- Sits on an air motor's rotor shaft and sets how close the rotor's rear face runs to the end plate.
- Shaft: 6 mm journal.
- In front: the rotor's rear face. Behind: the inner ring of a 626 bearing, 10.2 mm outside. An M5 nut clamps all three together.
- The end plate's running face lies 3 mm ahead of the bearing; the rotor must clear it by 0.05 mm.
- The plate stands still round the spacer, with a hole of 8.7 mm. Little air should leak through.
- Turns with the rotor at up to 15,500 rpm, both ways, in oiled air.
- 300 a year.

Too short, and the rotor rubs on the plate; too long, and air leaks past its face. The length is therefore 3 + 0.05 = 3.05 mm, ground on both faces.

The spacer is turned from C45 bar. It moves with everything that touches it, so it needs no hardening.

The outside is 8.5 mm, which leaves 0.1 mm all round in the plate's hole: enough to run free, and narrow enough to slow the leak toward the bearing. The bore is 6.03 mm, a close slide over the journal, so the nut's force goes through the faces and the ring can't hang up on the shaft. Edges are broken by 0.3 mm.

The model, in build123d:

```python
"""Rear rotor spacer."""

from build123d import *

EDGE = 0.3  # broken edges, small lead-ins
SPACER_PLAY = 0.06
END_GAP = 0.05
REAR_BEARING = (6, 19, 6, 10.2)  # 626-2Z, C3
REAR_WEB = 3
ROTOR_SPACER_WALL = 1.25


def section(outline):
    """Half section of a turned piece."""
    with BuildSketch(Plane.XZ) as half:
        Polygon(*[(d / 2, z) for d, z in outline], align=None)
    return half.sketch


def land(d, start, end, front=0.0, rear=0.0):
    """A diameter from start to end with a chamfer at either end; a bore's chamfers are negative."""
    return ([(d - 2 * front, start), (d, start + abs(front))] if front else [(d, start)]) + ([(d, end - abs(rear)), (d - 2 * rear, end)] if rear else [(d, end)])


def ring(outside, bore, length, edge=EDGE):
    return land(outside, 0, length, edge, edge) + land(bore, 0, length, -edge, -edge)[::-1]


REAR_ROTOR_SPACER = (REAR_BEARING[0] + 2 * ROTOR_SPACER_WALL, REAR_BEARING[0] + SPACER_PLAY / 2, REAR_WEB + END_GAP)


def spacer(outside, bore, length):
    with BuildPart() as part:
        revolve(section(ring(outside, bore, length)), Axis.Z)
    return part.part


result = spacer(*REAR_ROTOR_SPACER)
```
